House a small video camera at the nose of a drone. Origin on the tilt axis, y backward, z up; the lens's axis is at z = 3.6.
- Camera body 13.4 x 12.4 mm from y = -2.5 to 5.6; its 9 mm barrel ends at y = -11. It goes in from behind, and its lead leaves behind.
- A cover closes the rear at y = 7 with four 1.4 x 5 mm thread-forming screws on a 14.8 x 15 mm pattern; it is 1.5 mm thick.
- Two cheeks 18.8 mm apart hold it by M2 screws on the axis and 6.3 mm above, reaching 2.4 mm in.
- A filter frame clips over a 15 mm round snout. It has barbs 0.45 mm deep on the left and right, each 28 degrees wide, with their crests 1.3 mm behind the snout's front. It must not turn.
- The housing takes about 100 N in a head-on wall hit.
- 300 a year.

Sintered PA12 suits a tough box with openings on four sides, and its undercut catches need no tool slides.

The body is 18.8 mm square and fills the space between the cheeks. The pocket has 0.4 mm of play, so each side wall is 2.5 mm thick: enough for a 2.5 mm threaded insert at each M2 screw. The 3 mm seats run straight across, so both sides line up.

The snout ends at y = -13.2, which sets the barrel back by 2.2 mm. Four steps narrow the hood in front of the lens over that depth. On each side of the snout a pocket 0.6 mm deep and 32 degrees wide takes the barbs with 2 degrees to spare at each end, which keeps the filter level. Pilot holes of 1.1 mm, 4.5 mm deep, take the cover's screws. The front edges are bevelled, and three flutes mark top and bottom.

CAD program (CadQuery, mm):

```python
"""Camera housing."""

import cadquery as cq

CHEEK_IN = 9.4
CLAMP_R = 6.3
LENS_Z, HOUSING, HOUSING_FRONT, HOUSING_REAR = 3.6, 2 * CHEEK_IN, -9.5, 7
HOUSING_R, SEAM, NOSE_CHAMFER, NOSE_STEP, FACE_CHAMFER = 1.8, 0.25, 2.3, -3.6, 1.1
FLUTE_PITCH, FLUTE_W, FLUTE_L, FLUTE_Y, FLUTE_DEPTH, FLUTE_RIM = 4.4, 2.1, 6.4, -4.5, 1.4, 0.35
SNOUT_D = 15
SNOUT_END = -13.2
BARREL_D = 9
MODULE = (13.4, 12.4)
MODULE_FRONT = -2.5
MODULE_PLAY = 0.4
BACK_SCREWS = (14.8, 15)
SMALL_PILOT = 1.1
SMALL_DEPTH = 4.5
COLLAR_REAR = -10.6
CATCH_ARC = 16
BARB = 0.45
BARB_Y = -11.9
CATCH_DEPTH = 0.6


def across(y):
    """The plane square to the lens at y, with its origin on the lens's axis; its normal points forward."""
    return cq.Workplane("XZ", origin=(0, y, LENS_Z))


def octagon(y, side, corner):
    h, a = side / 2, side / 2 - corner
    points = [(h, -a), (h, a), (a, h), (-a, h), (-h, a), (-h, -a), (-a, -h), (a, -h)]
    return cq.Wire.makePolygon([cq.Vector(x, y, LENS_Z + z) for x, z in points], close=True)


def lens_plane(angle):
    """The plane through the lens's axis, turned by this angle about it: x is the radius and y the camera's y."""
    return cq.Workplane("XY", origin=(0, 0, LENS_Z)).transformed(rotate=(0, angle, 0))


envelope = cq.Solid.makeLoft([
    octagon(HOUSING_REAR, HOUSING, 0.5),
    octagon(NOSE_STEP + 1, HOUSING, 0.5),
    octagon(NOSE_STEP, HOUSING, NOSE_CHAMFER),
    octagon(HOUSING_FRONT + FACE_CHAMFER, HOUSING, NOSE_CHAMFER),
    octagon(HOUSING_FRONT, HOUSING - 2 * FACE_CHAMFER, NOSE_CHAMFER),
], True)
housing = (
    across(HOUSING_REAR)
    .rect(HOUSING, HOUSING)
    .extrude(HOUSING_REAR - HOUSING_FRONT)
    .edges("|Y").fillet(HOUSING_R)
    .faces(">Y").edges().chamfer(SEAM)
    .intersect(cq.Workplane(obj=envelope))
    .union(across(HOUSING_FRONT).circle(SNOUT_D / 2).extrude(HOUSING_FRONT - SNOUT_END))
    .faces("<Y").edges().chamfer(0.3)
)

for z, way in ((LENS_Z + HOUSING / 2, -1), (LENS_Z - HOUSING / 2, 1)):
    flutes = (
        cq.Workplane("XY", origin=(0, FLUTE_Y, z))
        .rarray(FLUTE_PITCH, 1, 3, 1)
        .rect(FLUTE_W, FLUTE_L)
        .extrude(way * FLUTE_DEPTH)
        .edges("|Z").fillet(0.8)
    )
    x, y = FLUTE_PITCH + FLUTE_W / 2 + 0.1, FLUTE_L / 2 + 0.1
    rims = cq.selectors.BoxSelector((-x, FLUTE_Y - y, z - 0.1), (x, FLUTE_Y + y, z + 0.1))
    housing = housing.cut(flutes).edges(rims).chamfer(FLUTE_RIM)

# A pocket on each side of the snout catches the filter's barbs and keeps it level
r, flank = SNOUT_D / 2, BARB_Y - BARB
for side in (0, 180):
    housing = housing.cut(
        lens_plane(side - CATCH_ARC)
        .polyline([
            (r + 0.2, flank - 0.2),
            (r + 0.2, COLLAR_REAR),
            (r - CATCH_DEPTH, COLLAR_REAR),
            (r - CATCH_DEPTH, flank + CATCH_DEPTH),
        ])
        .close()
        .revolve(2 * CATCH_ARC, (0, 0, 0), (0, 1, 0))
    )

# Pocket, barrel bore and the stepped hood before the lens
back = across(HOUSING_REAR)
housing = (
    housing
    .cut(back.rect(MODULE[0] + MODULE_PLAY, MODULE[1] + MODULE_PLAY).extrude(HOUSING_REAR - MODULE_FRONT))
    .cut(across(HOUSING_REAR).circle((BARREL_D + MODULE_PLAY) / 2).extrude(HOUSING_REAR - SNOUT_END))
    .cut(across(HOUSING_REAR).rarray(*BACK_SCREWS, 2, 2).circle(SMALL_PILOT / 2).extrude(SMALL_DEPTH))
)
for step in range(4):
    housing = housing.cut(
        across(SNOUT_END).circle(SNOUT_D / 2 - 1.1 - 0.45 * step).extrude(-0.55 * (step + 1))
    )

# Seats for the four M2 inserts
housing = housing.cut(
    cq.Workplane("YZ").pushPoints([(0, 0), (0, CLAMP_R)]).circle(1.5).extrude(HOUSING, both=True)
)

result = housing
```
